- Under each leg of a kiln robot, this piece can hold a coloured marker that shows up in pictures taken from below.
- It lies against the flat underside of the leg, which has two M8 threads 84 mm apart along the leg.
- From the first thread, the marker's centre is 51 mm along and 45 mm to the side: left on five legs, right on one.
- The marker hangs on a round post of 30 mm diameter with an M8 thread in its end. Post and marker together reach 75 mm down and weigh about 0.7 kg.
- Hammer shocks, and knocks from falling brick.
- 18 a year, for both hands together.

The weight is nothing; the knocks count. A thin bracket would bend, and an M8 stud needs thread to hold in. So I take 12 mm S355 plate, laser-cut. The stud gets 11 mm of thread in it, about 1.4 diameters, and no nut is needed.

The outline is a belt round three circles of 20 mm radius, one at each hole. That leaves 15.5 mm of steel round the two 9 mm screw holes and no corner for rubble to catch.

It is flat and has no countersinks, so the same piece turned over serves the other side of a leg. One cutting file covers both hands.

CAD program (CadQuery, mm):

```python
"""Marker bracket, drawn for a marker on the left, as seen from above when looking out along the leg.

x runs out along the leg from the robot's middle: the first thread, the inner one, is at x = 1054, y = 0. z = 0 is the lower face.
"""

import cadquery as cq

CLEAR = {3: 3.4, 4: 4.5, 5: 5.5, 6: 6.6, 8: 9, 10: 11, 12: 13.5, 16: 17.5, 20: 22}  # ISO 273 clearance holes
BRACKET_R, BRACKET_T, BRACKET_SCREWS = 20, 12, [(1054, 0), (1138, 0)]
MARKER_STUD = 8
MARKER_AT = (1105, 45)

result = (
    cq.Workplane("XY")
    .polyline([*BRACKET_SCREWS, MARKER_AT])
    .close()
    .offset2D(BRACKET_R, "arc")
    .extrude(BRACKET_T)
    .faces(">Z")
    .workplane(origin=(0, 0, 0))
    .pushPoints(BRACKET_SCREWS)
    .hole(CLEAR[8])
    .faces(">Z")
    .workplane(origin=(0, 0, 0))
    .pushPoints([MARKER_AT])
    .hole(MARKER_STUD)
)
```
